Please design the thumb slider that switches a milling motor on. It must latch after 5 mm of forward travel, and let go when its rear end is pressed. Heights run from the floor of its pocket in the nylon housing, lengths from its pivot axis at ON.

- Pocket: 19.6 mm wide, 1.3 mm deep, from 20.7 mm ahead (round end) to 18.5 mm behind.
- Slot through the floor: 6.8 mm wide, from 3.5 mm ahead to 8.1 mm behind.
- Catch in the floor: 8 mm wide, 1.3 mm deep, 14.9 to 19.3 mm ahead, walls leaning 15 degrees.
- Switch rod: its upper face is 4.8 mm below the floor, with an opening 4.4 mm long and 5.4 mm wide. Pivot seats, 2.2 mm wide and 6.8 mm across, are centred 6.8 mm below the floor.

A spring pushes the rod rearward with about 6 N. Nothing may rise above 6.9 mm, even when rocked. Volume is 20,000 a year, fitted by hand.

The slider needs springy legs and a face that slides on nylon, so it is moulded in acetal.

Two legs, 1.1 mm thick, carry the pivots 7.3 mm from their roots. To pass the rod's opening each bends 0.5 mm, a strain of 1.5 x 1.1 x 0.5 / 7.3² = 1.5%. Sloped pivot ends lead them in.

A tooth under the nose drops 1.2 mm into the catch. The spring pulls 6.2 mm below the tooth's contact, and 6 x 6.2 = 37 N mm tips the nose inward. The 15-degree face pushes it out with only 6 x tan 15° x 15 = 24 N mm, so it stays latched.

Behind the pivot the underside slopes up by 1.4 mm, so that the slider can rock 7 degrees. That lifts the tooth 15 x tan 7° = 1.8 mm, clear of the catch.

The thumb pushes on a ridge 4.7 mm high, cored from below to leave about 3 mm of plastic.

The model, in build123d:

```python
"""Slider, latched at ON and drawn in its place on the motor.
x runs rearward along the spindle, with the pivot axis at x = 85.
Heights are distances from the spindle's axis toward -y, with the pocket's floor at 33.1."""

from math import radians, tan
from build123d import *

CUT, KEEP = Mode.SUBTRACT, Mode.INTERSECT
DRAFT = 0.6
SLIDER_X = 65
SLIDER_END = 96.5
SLIDER_W = 19
FLOOR = 33.1
TILT = 7
PIVOT_X = 85
PIVOT_R = 26.3
CATCH_X = 70
CATCH = 1.2
SLIDER_LIFT = (SLIDER_END - PIVOT_X) * tan(radians(TILT))
STEM_W = 5.2
STUB = 0.6


def turned(*points):
    """The solid of revolution about X with this outline of (x, radius)."""
    with BuildPart() as solid:
        with BuildSketch():
            Polygon(*points, align=None)
        revolve(axis=Axis.X)
    return solid.part


def ring(x, length, d, bore=0):
    return turned((x, bore / 2), (x + length, bore / 2), (x + length, d / 2), (x, d / 2))


def block(xs, ys, zs):
    return Solid.make_box(xs[1] - xs[0], ys[1] - ys[0], zs[1] - zs[0], Plane((xs[0], ys[0], zs[0])))


def across(x):
    """Sketch plane square to the spindle, in (y, z)."""
    return Plane.YZ.offset(x)


def side(height):
    """Sketch plane parallel to the pocket's floor, at this height from the spindle's axis, in (x, z)."""
    return Plane.XZ.offset(height)


def d_shape(x0, x1, width):
    with BuildSketch() as shape:
        with Locations((x0 + width / 2, 0)):
            Circle(width / 2)
            Rectangle(x1 - x0 - width / 2, width, align=(Align.MIN, Align.CENTER))
    return shape.sketch


base = FLOOR + 0.1
grip = [(88 + k, base + 3.6 + 0.1 * k + 0.4 * (k % 2)) for k in range(7)]
with BuildPart() as slider:
    add(turned((SLIDER_X - 1, 0), (SLIDER_X - 1, base + 1.3), (73, base + 3.4), (74, base + 4.5), (77, base + 4.7), (79, base + 2.9),
               (84, base + 2.8), *grip, (SLIDER_END - 1, base + 4.7), (SLIDER_END + 1, base + 4), (SLIDER_END + 1, 0)))
    add(ring(79, 8, 2 * base + 10, 2 * base + 5) & block((SLIDER_X, SLIDER_END), (-2 * base, 0), (-7.5, 7.5)), mode=CUT)  # the thumb's saddle, sunk between two rims
    with BuildSketch(side(base)) as plan:
        add(d_shape(SLIDER_X, SLIDER_END, SLIDER_W))
        fillet(plan.vertices().group_by(Axis.X)[-1], 1.5)
    extrude(amount=6, taper=2, mode=KEEP)
    with BuildSketch():  # the rear end stands clear of the floor, so that it can rock
        Polygon((PIVOT_X, -base), (SLIDER_END, -base - SLIDER_LIFT), (SLIDER_END, -base), align=None)
    extrude(amount=SLIDER_W, both=True, mode=CUT)
    add(block((73, 77.5), (-base - 1.6, -base), (-7, 7)), mode=CUT)  # cored under the ridge
    with BuildSketch(side(base)):  # latch tooth
        with Locations((CATCH_X, 0)):
            Rectangle(3, 7, align=(Align.MAX, Align.CENTER))
    extrude(amount=-CATCH - 0.1, taper=15)
    with BuildSketch(Plane((PIVOT_X, -PIVOT_R, 0))):  # two sprung legs
        Polygon((-1, 0), (-2.2, PIVOT_R - base - 0.5), (2.2, PIVOT_R - base - 0.5), (1, 0), align=None)
    extrude(amount=STEM_W / 2, both=True)
    with BuildSketch(Plane((PIVOT_X, -PIVOT_R, 0))):  # their pivots snap into the rod
        Circle(1)
    extrude(amount=STEM_W / 2 + STUB, both=True)
    with BuildSketch(across(PIVOT_X)):  # lead-in
        Polygon((1 - PIVOT_R, STEM_W / 2), (1 - PIVOT_R, STEM_W), (-PIVOT_R, STEM_W / 2 + STUB), align=None)
        mirror(about=Plane.XZ)
    extrude(amount=2, both=True, mode=CUT)
    with BuildSketch(side(base + 0.4)):
        with Locations((PIVOT_X, 0)):
            Rectangle(6, STEM_W - 2.2)
    extrude(amount=-10, taper=-DRAFT, mode=CUT)

result = slider.part
```
